A bomb disposal robot's fingers end in flat metal faces, and a smooth object slides on them. Design the pad that goes on them, two per finger and 120 a year in all.

Each face is 80 mm long and 28 mm wide. The fingers stop 6 mm apart, face to face, and can then be squeezed a little further. The two pads on a finger should leave a gap of 15 to 20 mm between them, so that a pipe or a handle across the finger lodges there.

The grip is 550 N, and at worst one pair of pads takes all of it. Objects may be wet, dirty or sharp, so expect pads to be replaced. They must not come off sideways when an object is dragged.

The pad is a plain block of EPDM rubber, which grips wet surfaces and lasts outdoors. It is cut by laser from 3 mm sheet and glued on, so a worn one is cheap to replace and no mould is needed.

It measures 30 × 27 mm. Two lengths of 30 leave 20 mm of the face, enough for a 19 mm gap where a handle lodges. The width stays 0.5 mm inside the face on each side, so the edge isn't caught when an object is dragged past. Corners have a 2 mm radius for the same reason.

At 3 mm thick, opposite pads just meet when the fingers reach their 6 mm, and further squeeze presses them together. With all 550 N on one pad the pressure is 550 / 810 = 0.7 MPa. The glue has the pad's whole back to hold it.

CAD program (build123d, mm):

```python
"""Finger pad."""

from build123d import *

CLAW_TIP = 700
FINGER_Z = (14, 20)
FINGER_TIP = [(620, 3), (CLAW_TIP, 3), (CLAW_TIP, 9, 2), (657, 17), (636, 25, 6), (620, 25, 4)]
PAD_L = 30
Y = Vector(0, 1, 0)


def outline(corners):
    """A closed outline; a corner's third number rounds it, or chamfers it if negative."""
    points = [c[:2] for c in corners]
    clockwise = sum(a[0] * b[1] - a[1] * b[0] for a, b in zip(points, points[1:] + points[:1])) < 0
    with BuildSketch() as sketch:
        Polygon(*(points[::-1] if clockwise else points), align=None)
        for u, v, size in (c for c in corners if len(c) == 3):
            corner = sketch.vertices().sort_by_distance((u, v, 0))[0]
            fillet(corner, size) if size > 0 else chamfer(corner, -size)
    return sketch.sketch


def rect(u0, u1, v0, v1, r=0):
    return outline([(u, v, r) if r else (u, v) for u, v in ((u0, v0), (u1, v0), (u1, v1), (u0, v1))])


def across(sketch, y0, y1, mode=Mode.ADD):
    """Extrudes a sketch in x and z."""
    extrude(Plane.XZ.offset(-y0) * sketch, y1 - y0, dir=Y, mode=mode)


with BuildPart() as pad:
    across(rect(CLAW_TIP - PAD_L, CLAW_TIP, 0.5 - FINGER_Z[0], FINGER_Z[0] - 0.5, 2), 0, FINGER_TIP[0][1])

result = pad.part
```
